Retainer for an underwater lamp's window on a rented sewer robot.

- Datum: the lamp's axis and the outer face of the housing.
- Housing: round pocket 42.2 mm across and 4 mm deep. In its floor are three M2.5 threads, equally spaced on a 17.5 mm radius.
- Window: glass, 30 mm across, 3 mm thick, its front level with the pocket's floor. An O-ring behind it, 24 x 2 mm and squeezed by 0.4 mm, pushes it outward.
- Light leaves through the middle 22 mm.
- Nothing may stand out of the housing's face, where it would catch on pipe walls.
- Load: gas inside, up to 0.7 bar, pushes the window out with about 38 N, besides the O-ring's force.
- Dirty water, grit and hose washing.
- Needed: 800 a year.

It is a round piece, 800 a year, so it is turned from 6061 bar; only the three screw holes need the mill. Black anodising protects it from dirty water.

The outside is 42 mm, with 0.1 mm of play all round, and the thickness is 4 mm, so it ends flush. The 22 mm bore lets the light out and still covers the glass by 4 mm all round. A 1 mm chamfer opens the bore to 24 at the face, so the edge doesn't stand in the beam.

The screws are the tight spot. An M2.5 cap head is 2.5 mm high, so I sink it in a 5.3 mm counterbore 2.5 deep. That leaves 1.5 mm under the head and 0.85 mm of wall outside it. The load is small: 38 N of gas force and about 105 N from the O-ring (82 mm of cord at some 1.3 N per mm, for rubber of 70 Shore A) make 143 N, or 48 N a screw. An M2.5 screw of A2-70 stainless bears about 1500 N before it yields.

The part in build123d (millimetres):

```python
"""Lamp bezel."""

from build123d import *

CLEAR = {1.6: 1.8, 2: 2.4, 2.5: 2.9, 3: 3.4, 4: 4.5, 5: 5.5}  # ISO 273, medium
BEZEL_D = 42
BEZEL_T = 4
BEZEL_BORE = 22
BEZEL_SCREW_R = 17.5
BEZEL_GRIP = 1.5
BEZEL_POCKET_D = 5.3
DOWN = (Align.CENTER, Align.CENTER, Align.MAX)


def bore(d, depth):
    Cylinder(d / 2, depth, align=DOWN, mode=Mode.SUBTRACT)


def section(*points):
    """Half of a turned piece, as (diameter, z) corners, for revolving about z."""
    with BuildSketch(Plane.XZ) as half:
        corners = [(d / 2, z) for d, z in points]
        twice_area = sum(a[0] * b[1] - b[0] * a[1] for a, b in zip(corners, corners[1:] + corners[:1]))
        Polygon(*(corners if twice_area > 0 else corners[::-1]), align=None)
    return half.sketch


with BuildPart() as bezel:
    revolve(section((BEZEL_BORE, -BEZEL_T), (BEZEL_D, -BEZEL_T), (BEZEL_D, 0), (BEZEL_BORE + 2, 0), (BEZEL_BORE, -1)), Axis.Z)
    with PolarLocations(BEZEL_SCREW_R, 3):
        bore(CLEAR[2.5], BEZEL_T)
        bore(BEZEL_POCKET_D, BEZEL_T - BEZEL_GRIP)

result = bezel.part
```
